Two sprockets pull 8 mm carrier tape through a taping machine. On each, the pins belong to a disc only 0.5 mm thick, which lies against a hub. The part wanted here clamps that disc from the front and carries the tape's front edge. Distances are from the disc's front face.

- The hub's spigot, 19.98 mm in diameter, passes through the disc and centres the part.
- The hub has three M3 threads, evenly spaced on a 15 mm radius.
- The underside of the tape runs at a radius of 28.5 mm, and its edge reaches 1.5 mm in front of the disc.
- A pulley's hub begins at 17.2 mm; screw heads must stay behind it.
- If the tape jams, the motor can put 2.8 N m through the disc.
- Dry indoor air, with a tape step every 0.5 s.
- Two per machine, 120 a year.

This is a plain ring, turned from 6061. Its outside is 57 mm, so it continues the 28.5 mm radius on which the tape lies. Without it the front 1.5 mm of the tape would hang free beside the pins. A 0.3 mm chamfer breaks both outer edges.

The 20 mm bore has 0.02 mm of play on the spigot, which keeps the rim running true with the hub. At 6 mm thick the ring is a stiff backing for the 0.5 mm disc, and an M3 x 12 screw still reaches 5.5 mm into the hub.

There are eighteen 3.4 mm holes on the 15 mm radius, 20 degrees apart. Any three at 120 degrees take the screws, so the ring goes on in any of 18 positions. Neighbouring holes leave 1.8 mm of metal between them. In a jam each screw's share is 2.8/0.015/3 = 62 N, which is little for an M3.

The part in CadQuery (millimetres):

```python
"""Sprocket cheek."""

import cadquery as cq

SPROCKET_R = 28.5
CLEARANCE = {2: 2.4, 2.5: 2.9, 3: 3.4, 4: 4.5, 5: 5.5, 6: 6.6, 8: 9}

SPROCKET_SPIGOT = 20

result = (
    cq.Workplane("XY")
    .circle(SPROCKET_R)
    .extrude(6)
    .edges("%CIRCLE")
    .chamfer(0.3)
    .faces(">Z")
    .workplane(origin=(0, 0, 6))
    .hole(SPROCKET_SPIGOT)
    .polarArray(15, 0, 360, 18)
    .hole(CLEARANCE[3])
)
```
